- Each suction pad of a vacuum lifter is fed by a hose from a steel manifold pipe. This part is the hose's connection on the pipe.
- Pipe: 21.3 outside, 2.6 wall, mild steel. It has a radial hole of 11 mm through its upper wall; the part stands upright in it.
- Hose: wire-reinforced PVC, 10 bore, 16 outside, held by a worm-drive clip 9 mm wide.
- The other end of the hose sits on a fitting with a 7.5 mm bore.
- Loads: up to 85 kPa of vacuum inside, and sideways pull from the hose when the pads are moved by hand.
- The joint with the pipe must be airtight for good. The hose must be replaceable.
- Indoors, 5 to 40 °C, with scale dust.
- Eight per lifter, 800 a year.

One end must become part of the pipe and the other must let go of a worn hose. So the nipple is turned in one piece from S235 bar, welded in below and barbed above. Free-cutting steel would turn faster, but its sulphur invites cracks in the weld.

A 10.8 mm spigot drops into the 11 mm hole and centres the piece for welding. It ends 7 mm from the pipe's axis, so it hardly obstructs the air passing along the pipe.

Seen from above, the 15 mm collar covers the hole by 2 mm all round, but its flat underside touches the round pipe only along the crest. At the pipe's sides the collar's edge stands 3.1 mm clear, and the weld must fill that gap right in to the spigot to be airtight. The collar's 5.35 mm height keeps the weld below the hose, and its upper face stops the hose.

The tail is 26 mm long, which leaves room for the 9 mm clip. Its tip is 9.8 mm and enters the hose freely; the 11 mm crests then stretch the 10 mm bore by a tenth. The 7.5 mm bore matches the fitting at the far end.

CAD program (OpenSCAD, mm):

```openscad
// Pipe nipple. z = 0 is the pipe's axis.

$fn = 96;

WELD_FIT = 0.2;
PIPE_D = 21.3;
NIPPLE_SPIGOT = 11;
NIPPLE_COLLAR = 15;
NIPPLE_FOOT = 7;
NIPPLE_SEAT = 16;
BARB_D = 11;
BARB_L = 26;
BARB_BORE = 7.5;

// The outline (r, z) of a hose tail, from its shoulder up and in to the bore.
function barbs(z) =
    let (crest = BARB_D / 2, depth = 0.6, pitch = 5, tip = z + BARB_L)
    [
        [crest, z],
        for (k = [3:-1:1]) each [
            [crest, tip - k * pitch + depth],
            [crest - depth, tip - (k - 1) * pitch]
        ],
        [BARB_BORE / 2, tip]
    ];

spigot = (NIPPLE_SPIGOT - WELD_FIT) / 2;
collar = NIPPLE_COLLAR / 2;

module nipple() {
    rotate_extrude()
        polygon([
            [BARB_BORE / 2, NIPPLE_FOOT],
            [spigot, NIPPLE_FOOT],
            [spigot, PIPE_D / 2],
            [collar, PIPE_D / 2],
            [collar, NIPPLE_SEAT],
            each barbs(NIPPLE_SEAT)
        ]);
}

nipple();
```
